The spare end of a motor shaft turns in the open at the back of a brake. It needs a cover that keeps fingers and dirt away and comes off by hand for service. Heights run outward from the brake's rear face.

- Bore in the brake: 15 mm across, 4.2 mm deep, with a groove 16.1 mm across from 1.5 to 3.5 mm deep.
- Shaft: 10 mm across, ending at 8.5 mm, up to 3,000 rpm. It may shift outward by 0.6 mm and must never touch the cover.
- Screw heads round the bore leave 43 mm clear; 30 mm is free behind the brake.
- The brake's body may reach 110 °C.
- No tools or screws. 5,000 a year.

A cover that snaps in by hand has to be soft, and at 110 °C silicone keeps its spring. It is compression moulded, parted at the flange.

The plug is 15.3 mm across in a 15 mm bore, so it grips all round and shuts the bore. A bead of 15.9 mm snaps into the groove. It has a long slope on the way in and a short one on the way out, so the cap goes in easily and holds. The plug is 4 mm long and stays clear of the bore's floor. A flange 20 mm across stops it at the face and gives fingers an edge to pull.

Walls are about 1.5 mm. The cap stands 11.5 mm high, so its roof is 1.5 mm beyond the shaft's end, and 0.9 mm remains when the shaft shifts. The bead is an undercut, but the rubber strips out of the mould past it.

The model, in CadQuery:

```python
"""Shaft cap. Covers the second shaft end and shuts the brake's bore."""

import cadquery as cq

FRONT_L, REAR_L = 13, 19
STACK_L = 64.5
STACK_END = FRONT_L + STACK_L
MOTOR_L = STACK_END + REAR_L
ADAPTER_T = 6
PLATE_T = 2.8
DISC_T = 4.3
BRAKE_BODY_L = 21
ARMATURE_T = 3.8
BRAKE_GAP = 0.12
PLATE_Z = MOTOR_L + ADAPTER_T
DISC_Z = PLATE_Z + PLATE_T
ARMATURE_Z = DISC_Z + DISC_T
BRAKE_BODY_Z = ARMATURE_Z + ARMATURE_T + BRAKE_GAP
BRAKE_END = BRAKE_BODY_Z + BRAKE_BODY_L
OVERALL_L, CAP_FLANGE_D, CAP_WALL, CAP_SEAT_D, CAP_PLUG_L, CAP_GRIP = 146, 20, 1.5, 15, 4, 0.3  # a soft plug
CAP_BEAD = 0.45
CAP_GROOVE_AT = 1.5

plug, high, w = (CAP_SEAT_D + CAP_GRIP) / 2, OVERALL_L - BRAKE_END, CAP_WALL
bead, catch = CAP_SEAT_D / 2 + CAP_BEAD, -CAP_GROOVE_AT
cap = (
    cq.Workplane("XZ")
    .polyline([
        (plug - w, -CAP_PLUG_L), (plug - 0.5, -CAP_PLUG_L), (bead, catch - 0.7), (bead, catch - 0.1), (plug, catch), (plug, 0),
        (CAP_FLANGE_D / 2, 0), (CAP_FLANGE_D / 2, w), (plug - 0.1, w), (plug - 0.3, high), (0, high), (0, high - w), (plug - w - 0.3, high - w),
    ])
    .close()
    .revolve(360, (0, 0, 0), (0, 1, 0))
    .edges(">Z")
    .fillet(2.2)
    .edges(cq.selectors.BoxSelector(
        (w - plug, w - plug, high - w - 0.1), (plug - w, plug - w, high - w + 0.1), boundingbox=True))
    .fillet(0.7)
)

result = cap
```
